A static eliminator bar has an extruded ABS body, 52 mm high and 30 mm wide, with a crown of 17 mm radius, shoulders of 12 mm radius and underside corners of 4 mm radius, and each end needs closing and a port for clean dry air at 0.7 MPa; that takes 12,000 caps a year. From the crown and middle plane, the body's end face has a 5 mm air passage at 7.5 mm, a bay 26 mm wide from 14 to 38 mm, and holes for 2.9 mm tapping screws at 9 mm, 8.3 mm to either side, and at 47 mm in the middle. The screws come through a steel end plate, behind which M4 collars and screw ends reach 2 mm inward at 17.5 and 39.5 mm, 9 mm to either side, and the port is a knurled brass M5 bush, 10 mm across and 4 mm long, with a 7 x 1.5 mm O-ring toward the passage and an 8 mm fitting outside.

The cap closes the body, holds the port bush against air pressure and passes the clamping screws. It is injection moulded in ABS, which expands with the body, and the bush is moulded in, so no separate step fixes it.

The 8 mm thickness is made up of a 1.15 mm seal gap, the 4 mm bush and a 2.85 mm shoulder. The gap squeezes the 1.5 mm cord by 23%. Air pushes the bush out with 0.7 MPa x 78.5 mm² = 55 N. The shoulder, with an 8.6 mm hole for the fitting, bears this on 20 mm², at 2.7 MPa.

Two tongues, 2 mm long, centre the cap in the bay with 0.2 mm of play. The 3.6 mm screw holes leave 0.35 mm a side, so the tongues locate first.

A pocket 6 mm deep leaves a 2 mm floor and clears the M4 collars and screw ends. The outside has 0.6° of draft for the mould.

The part in FreeCAD (millimetres):

```python
"""End cap."""

import math

import FreeCAD as App
import Part
from FreeCAD import Vector

WIDTH = 30
WALL = 2
CROWN_R = 17
SHOULDER_R = 12
CORNER_R = 4
HEIGHT = 52
BAY_Y0 = 14
BAY_Y1 = 38
AIR_Y = 7.5
VOID_AT = (5.4, 6.6)
CROWN_PORT = (9, 8.3)
COVER_PORT = (47, 0)
PORTS = [CROWN_PORT, (CROWN_PORT[0], -CROWN_PORT[1]), COVER_PORT]
CAP_T = 8
CAP_R = 0.6
MARK = 0.8
SCREW_CLEAR = 3.6
BOSS_D = 6.4
AIR_CLEAR = 8.6
TONGUE_T, TONGUE_H, TONGUE_PLAY = 1.5, 2, 0.2  # tongues that centre a cap in the bay
BUSH_D = 10
BUSH_L = 4
SEAL_GAP = 1.15
DRAFT = 0.6
ROOT_R = 0.5


def loop(arcs, z):
    """Closed wire of arcs (x, y, radius, start angle, end angle), with lines across the gaps."""
    curves = []
    for x, y, r, start, end in arcs:
        angles = [math.radians(a) for a in (start, (start + end) / 2, end)]
        curves.append([Vector(x + r * math.cos(a), y + r * math.sin(a), z) for a in angles])
    edges = []
    for points, following in zip(curves, curves[1:] + curves[:1]):
        edges.append(Part.Arc(*points).toShape())
        if points[2].distanceToPoint(following[0]) > 1e-6:
            edges.append(Part.makeLine(points[2], following[0]))
    return Part.Wire(edges)


def outline(z, inset=0):
    """The bar's section: round crown, flat sides, rounded underside."""
    y = WIDTH / 2 - SHOULDER_R
    dx = math.sqrt((CROWN_R - SHOULDER_R) ** 2 - y**2)
    x = CROWN_R - dx
    a = math.degrees(math.atan2(y, dx))
    corner_x, corner_y = HEIGHT - CORNER_R, WIDTH / 2 - CORNER_R
    return loop([
        (CROWN_R, 0, CROWN_R - inset, 180 - a, 180 + a),
        (x, -y, SHOULDER_R - inset, 180 + a, 270),
        (corner_x, -corner_y, CORNER_R - inset, 270, 360),
        (corner_x, corner_y, CORNER_R - inset, 0, 90),
        (x, y, SHOULDER_R - inset, 90, 180 - a),
    ], z)


def hollow(z, inset=0):
    """The cored area: clear of the walls, the cover port's boss and the bush."""
    x0 = CROWN_PORT[0] + BOSS_D / 2 + WALL
    x1 = HEIGHT - 2 * WALL
    y1 = WIDTH / 2 - 2 * WALL
    boss_x = COVER_PORT[0] - BOSS_D / 2 + WALL
    boss_y = BOSS_D / 2
    bush_r = BUSH_D / 2 + WALL
    bush_y = math.sqrt((bush_r + WALL) ** 2 - (x0 - AIR_Y) ** 2)
    b = math.degrees(math.atan2(bush_y, x0 - AIR_Y))
    inner, outer = WALL - inset, WALL + inset
    return loop([
        (x0, -y1, inner, 180, 270),
        (x1, -y1, inner, 270, 360),
        (x1, -boss_y - WALL, inner, 0, 90),
        (boss_x, -boss_y + WALL, outer, 270, 180),
        (boss_x, boss_y - WALL, outer, 180, 90),
        (x1, boss_y + WALL, inner, 270, 360),
        (x1, y1, inner, 0, 90),
        (x0, y1, inner, 90, 180),
        (x0, bush_y, inner, 180, 180 + b),
        (AIR_Y, 0, bush_r + inset, b, -b),
        (x0, -bush_y, inner, 180 - b, 180),
    ], z)


def tongue(y, z, inset=0):
    r = TONGUE_T / 2
    x0 = BAY_Y0 + TONGUE_PLAY + r
    x1 = BAY_Y1 - TONGUE_PLAY - r
    return loop([(x1, y, r - inset, -90, 90), (x0, y, r - inset, 90, 270)], z)


slope = math.tan(math.radians(DRAFT))

cap = Part.makeLoft([outline(0), outline(CAP_T, CAP_T * slope)], True, True)
cap = cap.makeFillet(CAP_R, [e for e in cap.Edges if e.CenterOfMass.z > CAP_T - 0.1])

# cored out under the end plate
depth = CAP_T - WALL
cores = [Part.makeLoft([hollow(WALL, depth * slope), hollow(CAP_T)], True, True)]
for y in (VOID_AT[1], -VOID_AT[1]):
    cores.append(Part.makeCone(1.2 - depth * slope, 1.2, depth, Vector(VOID_AT[0], y, WALL)))
cap = cap.cut(cores)
cap = cap.makeFillet(ROOT_R, [e for e in cap.Edges if abs(e.CenterOfMass.z - WALL) < 0.1])

cap = cap.cut([
    Part.makeCone(SCREW_CLEAR / 2, SCREW_CLEAR / 2 + CAP_T * slope, CAP_T, Vector(x, y, 0))
    for x, y in PORTS
])

tongue_y = WIDTH / 2 - WALL - TONGUE_PLAY - TONGUE_T / 2
tongues = [
    Part.makeLoft([tongue(y, -TONGUE_H, TONGUE_H * slope), tongue(y, 0)], True, True)
    for y in (-tongue_y, tongue_y)
]
cap = cap.multiFuse(tongues).removeSplitter()

cap = cap.cut([
    Part.makeCylinder(AIR_CLEAR / 2, CAP_T + 2, Vector(AIR_Y, 0, -1)),
    Part.makeCylinder(BUSH_D / 2, SEAL_GAP + BUSH_L, Vector(AIR_Y, 0, 0)),
])

# centre marks on the crown
cap = cap.cut([
    Part.makeBox(MARK, MARK, 2 * MARK, Vector(-MARK / 2, -MARK / 2, z - MARK))
    for z in (0, CAP_T)
])

result = cap
Part.show(result)
```
